This side plate ties a fan carrier's two end frames together, latches the 130 g module in its bay and serves as a finger grip. Datum: the module's side face (depths inward), the fan's axis (heights), the bay's middle.

- Frames: rails face outward 24 mm each side of the middle, 1.8 mm deep and beyond. Tabs 1.7 mm deep rise 1.5 mm above them, from −9.8 to 9.3 mm high. Plate recess: −20.2 to 19.7 mm.
- Bay guides: 26.2 mm toward the inlet, 27.7 mm toward the outlet; frames cannot shift; prevent reversed fitting.
- Bay hook: sprung, 20 mm wide, 15 mm finger gap, underside at 30.2 mm, tip 6.2 mm deep. It must slide off on lifting.
- Fan: side 2.5 mm deep; between its flanges, 31 mm apart, a ridge 24.8 mm high and 9.8 mm deep, its edge rounded to a 3 mm radius, can stop the grip.

Release within 15 N; hold 6.4 N upward. Yearly: 500,000.

A latch that springs back saves a hinge and a spring, so I mould plate, arms and grip in one piece of tough polycarbonate V0.

The plate is 1.7 mm thick. Its outlet ears stand 1.5 mm further out than the inlet ones, to 27.5 mm, so it cannot enter reversed. A ramped bar across each end snaps behind a frame's tab.

Two arms, 2.6 mm wide, lean inward from the plate's top and taper to spread the strain. Their backs are smooth for the hook. They carry a pad whose lips begin 4.2 mm deep, so the hook lies 2 mm over them. A hollow in the pad's edge locates the finger.

These arms are short, so a fin under the pad meets the ridge after about 2.5 mm. The plate is thinned to 1.1 mm under the arms to bend with them. I estimate 6 N to release and 43 MPa at the stop, against 60 MPa yield; both need testing.

The model, in CadQuery:

```python
"""Right latch plate. X runs toward the inlet from the bay's middle, Y up from the fan's axis, Z outward from the side face: depths are negative."""

import math
import cadquery as cq

WALL_DRAFT = 1
FAN_DEPTH = 38
HEIGHT = 61
FLOAT_GAP = 1.5  # between frame and fan
RAIL_T = 3.5
PLATE_L, PLATE_T, PLATE_BOTTOM, PLATE_ROUND = 52, 1.7, -20, 0.4
RIGHT_TOP, LEFT_TOP = 19.5, 15
EAR_H, EAR_OUT, NOTCH_X, BAR_W, BAR_T = 10, 1.5, 19, 1.8, 1.9  # the ears stand out at the outlet end, which keys the module
BAR_LEAD = (1.1, 1.5)  # the ramp that takes a bar over its tab
GRIP_W = 20.5
GRIP_SHIFT = 0.5
ARM_W = 2.6
ARM_ROOT_R = 3
ARM_FOOT_R = 1.5
ARM_KNEE = 19.6
ARM_OUTSIDE = [(ARM_KNEE, 0), (23.8, -2.8), (28.2, -7)]  # an arc through y, z
ARM_INSIDE = [(18.2, -PLATE_T), (23, -3.85), (27.2, -7.4)]  # the arms taper, which spreads their strain
RIBS_AT, RIB_R, RIB_H = (0.3, 0.5), 0.5, 0.2  # along the arms' inner sides, off the track of the cage's hook
PAD_Y, PAD_IN, PAD_T, PAD_W, PAD_ROUND, SCOOP_W, SCOOP = 28, 9.2, 2, 5, 0.45, 15.4, 2.2
LEDGE_W, LEDGE_DEPTH = 1.1, 0.2  # a step along the pad's back
STOP_L, STOP_H, STOP_T, STOP_IN = 8, 2, 1.6, 0.5  # a fin under the pad, which stops the short arms on the fan's ridge
RELIEF, RELIEF_SIZE, RELIEF_Y = 0.6, (34, 12), 12.3  # thins the right plate under its arms, so that it bends with them
FRAME_Y = FAN_DEPTH / 2 + FLOAT_GAP


def arm_root(top):
    """Where the arms part: on this plate, at its top edge."""
    return (top + RIGHT_TOP) / 2


def finger_grip(top):
    """Two springy arms that lean inward to a finger pad; each ends in a heel under its back."""
    # A sprung hook of the cage lies 2 mm on the pad's two lips; as the module is lifted, it slides down the arms' smooth backs
    back, lean = -PAD_IN, PAD_W * math.tan(math.radians(WALL_DRAFT))
    front = back + PAD_W
    drafted = (
        cq.Workplane("YZ")
        .polyline([(PAD_Y, back), (PAD_Y + PAD_T, back), (PAD_Y + PAD_T - lean, front), (PAD_Y + lean, front)])
        .close()
        .extrude(GRIP_W, both=True)
    )
    ledge = (
        cq.Workplane("XY", origin=(0, PAD_Y + PAD_T - LEDGE_DEPTH, back + LEDGE_W - PAD_W))
        .box(2 * GRIP_W, PAD_T, PAD_W, centered=(True, False, False))
    )
    pad = (
        cq.Workplane("XZ", origin=(0, PAD_Y + PAD_T / 2, 0))
        .moveTo(-SCOOP_W / 2, front)
        .lineTo(lean - GRIP_W / 2, front)
        .lineTo(-GRIP_W / 2, back)
        .lineTo(GRIP_W / 2, back)
        .lineTo(GRIP_W / 2 - lean, front)
        .lineTo(SCOOP_W / 2, front)
        .threePointArc((0, front - SCOOP), (-SCOOP_W / 2, front))
        .close()
        .extrude(PAD_T, both=True)
        .edges("|Y").fillet(1.5 * PAD_ROUND)
        .intersect(drafted)
        .faces("<Y or >Y").edges().fillet(PAD_ROUND)
        .cut(ledge)
    )

    sides = (
        cq.Workplane("XY")
        .pushPoints([(side * (GRIP_W - 0.1), top + HEIGHT / 2) for side in (-1, 1)])
        .rect(GRIP_W, HEIGHT)
        .extrude(2 * back)
        .edges("|Z").fillet(ARM_FOOT_R)
    )
    opening = (
        cq.Workplane("XY")
        .center(0, arm_root(top) + HEIGHT / 2)
        .rect(GRIP_W - 2 * ARM_W, HEIGHT)
        .extrude(2 * back)
        .edges("|Z").fillet(ARM_ROOT_R)
    )
    grip = (
        cq.Workplane("YZ")
        .moveTo(*ARM_OUTSIDE[0])
        .threePointArc(ARM_OUTSIDE[1], ARM_OUTSIDE[2])
        .lineTo(PAD_Y + PAD_T / 2, back + 1)
        .lineTo(PAD_Y + PAD_T / 2, back)
        .lineTo(ARM_INSIDE[-1][0], back)
        .lineTo(*ARM_INSIDE[-1])
        .threePointArc(ARM_INSIDE[1], ARM_INSIDE[0])
        .lineTo(LEFT_TOP - 2, -PLATE_T)
        .lineTo(LEFT_TOP - 2, 0)
        .close()
        .extrude(GRIP_W / 2 + ARM_FOOT_R, both=True)
        .edges(cq.selectors.NearestToPointSelector((0, ARM_INSIDE[-1][0], back))).fillet(PAD_ROUND)
        .cut(sides)
        .cut(opening)
    )
    outside = cq.Edge.makeThreePointArc(*[cq.Vector(0, y, z) for y, z in ARM_OUTSIDE])
    for at in RIBS_AT:
        rib = outside.positionAt(at)
        grip = grip.union(
            cq.Workplane("XY", origin=(0, rib.y, rib.z - RIB_R))
            .pushPoints([(side * (GRIP_W / 2 - ARM_W + RIB_R - RIB_H), 0) for side in (-1, 1)])
            .circle(RIB_R)
            .extrude(-2 * RIB_R)
        )
    return grip.union(pad)


def latch_plate(top, outlet):
    """Its four ears run in the cage; the bar across one end is hooked behind a frame's tab, and the other bar snaps over its tab."""
    middle, high = (top + PLATE_BOTTOM) / 2, top - PLATE_BOTTOM
    notches = (
        cq.Workplane("XY")
        .pushPoints([(side * 2 * NOTCH_X, middle) for side in (-1, 1)])
        .rect(2 * NOTCH_X, high - 2 * EAR_H)
        .extrude(-PLATE_T)
    )
    plate = (
        cq.Workplane("XY")
        .center(outlet * EAR_OUT / 2, middle)
        .rect(PLATE_L + EAR_OUT, high)
        .extrude(-PLATE_T)
        .cut(notches)
        .edges(">Z or (|Z and (<X or >X))").fillet(PLATE_ROUND)
    )
    for side in (-1, 1):
        rail, tip = FRAME_Y + RAIL_T, -PLATE_T - BAR_T
        bar = [(rail, -PLATE_T), (rail, tip + BAR_LEAD[1]), (rail + BAR_LEAD[0], tip), (rail + BAR_W, tip), (rail + BAR_W, -PLATE_T)]
        plate = plate.union(
            cq.Workplane("XZ", origin=(0, top, 0))
            .polyline([(side * x, z) for x, z in bar])
            .close()
            .extrude(high)
        )
    return plate.union(finger_grip(top).translate((outlet * GRIP_SHIFT, 0, 0)))


def plate_relief():
    return (
        cq.Workplane("XY", origin=(0, RELIEF_Y, -PLATE_T))
        .placeSketch(cq.Sketch().rect(*RELIEF_SIZE).vertices().fillet(2))
        .extrude(RELIEF, taper=45)
    )


stop = (
    cq.Workplane("YZ", origin=(-GRIP_SHIFT, 0, 0))
    .moveTo(PAD_Y - STOP_H, -PAD_IN - STOP_IN)
    .rect(STOP_H + PAD_T / 2, STOP_T, centered=False)
    .extrude(STOP_L / 2, both=True)
    .edges("|X and <Y").fillet(PAD_ROUND)
)

result = latch_plate(RIGHT_TOP, -1).cut(plate_relief()).union(stop)
```
